We need a soft detent for a tiny six-slot wheel that turns in saline. Four of them stand on the housing floor, each under one slot when the wheel is at rest. Together they hold the wheel at its station and press it gently up against the lid. When the wheel steps they bend aside, then rise into the next slots.

Measured from the floor, the wheel's underside is at 1.65 mm. The slots are 1.0 mm wide and run radially out to 3.8 mm from the wheel's axis. The posts work at about 3.3 mm from that axis, and the housing wall is at 3.9 mm. Each foot is glued into a blind socket 0.3 mm deep, on a 0.15 mm bed of adhesive.

The drive has only 3.5 µN·m at the wheel to pass all four. The wheel weighs about 0.05 mN in saline. Quantity: 800 a year.

With 3.5 µN·m to spend at 3.3 mm, all four posts together may resist with about 1 mN. That calls for a gel, not a rubber. I choose a hydrophilic silicone gel of 4.5 kPa, which stays wet and slides. I estimate 0.9 mN in all, or 3.0 µN·m, still to be tested.

The post is 1.2 mm wide, so it bears on both edges of the 1.0 mm slot. A crown 0.8 wide enters by only 0.1 mm, so that the post can slip out and rise again. Shoulders sloping at 20° meet the slot's edges with 0.06 mm of squeeze, and that gives the lift.

It is 1.9 mm tall, 0.15 of it below floor level. It is 1.0 mm long, with a round nose and a flat back that stands nearly 0.2 clear of the wall, free to bend. The foot has a 0.1 chamfer to enter the socket.

It is moulded lying on its side. The mould parts along the middle, so neither half has an undercut.

The model, in build123d:

```python
"""Post. z = 0 stands in the socket. The crown rises into a slot, and the slot's edges press into the two sloping shoulders."""

import math
from build123d import *

CORNER_R = 0.2  # the two upright corners of the back keep the smallest tool's radius
FLOOR_Z = 0.5
LEAD_IN = 0.1  # chamfer on the foot
BOSS_H = 0.1
CAP_CLEAR = 0.15
COVER_T = 0.2  # cap on the driving wheel's disc
DISC_T = 1.2  # disc of the driving wheel, under its cap
POST_W, POST_L = 1.2, 1.0
CROWN_W, SHOULDER_ANGLE = 0.8, 20
CROWN_H = 0.1
POST_BACK = 3.7
POST_NOSE = POST_BACK - POST_L + POST_W / 2  # centre of the round nose
SOCKET_DEPTH = 0.3  # blind socket in the floor that locates and clocks each post
POST_BED = 0.15  # adhesive under each foot
DISC_Z = FLOOR_Z + BOSS_H
CAP_Z = DISC_Z + DISC_T
PIN_Z = CAP_Z + COVER_T
WHEEL_Z = PIN_Z + CAP_CLEAR  # underside of the slotted wheel, which the posts' shoulders hold up against the lid
SOCKET_Z = FLOOR_Z - SOCKET_DEPTH
POST_Z = SOCKET_Z + POST_BED
POST_H = WHEEL_Z + CROWN_H - POST_Z


def post_outline(gap=0.0):
    """A post in plan, with its nose about the origin and toward -x; with a gap, its socket."""
    half, back = POST_W / 2 + gap, POST_BACK - POST_NOSE + gap
    with BuildSketch() as outline:
        with BuildLine():
            ThreePointArc((0, half), (-half, 0), (0, -half))
            Polyline((0, -half), (back, -half), (back, half), (0, half))
        make_face()
        fillet(outline.vertices().group_by(Axis.X)[-1], CORNER_R + gap)
    return outline.sketch


drop = (POST_W - CROWN_W) / 2 * math.tan(math.radians(SHOULDER_ANGLE))
with BuildPart() as post:
    extrude(post_outline(), POST_H, dir=(0, 0, 1))
    chamfer(post.edges().group_by(Axis.Z)[0], LEAD_IN)
    with BuildSketch(Plane.YZ):
        Polygon((CROWN_W / 2, POST_H), (POST_W / 2, POST_H - drop), (POST_W / 2, POST_H), align=None)
        mirror(about=Plane.YZ)
    extrude(amount=POST_L, both=True, mode=Mode.SUBTRACT)

result = post.part
```
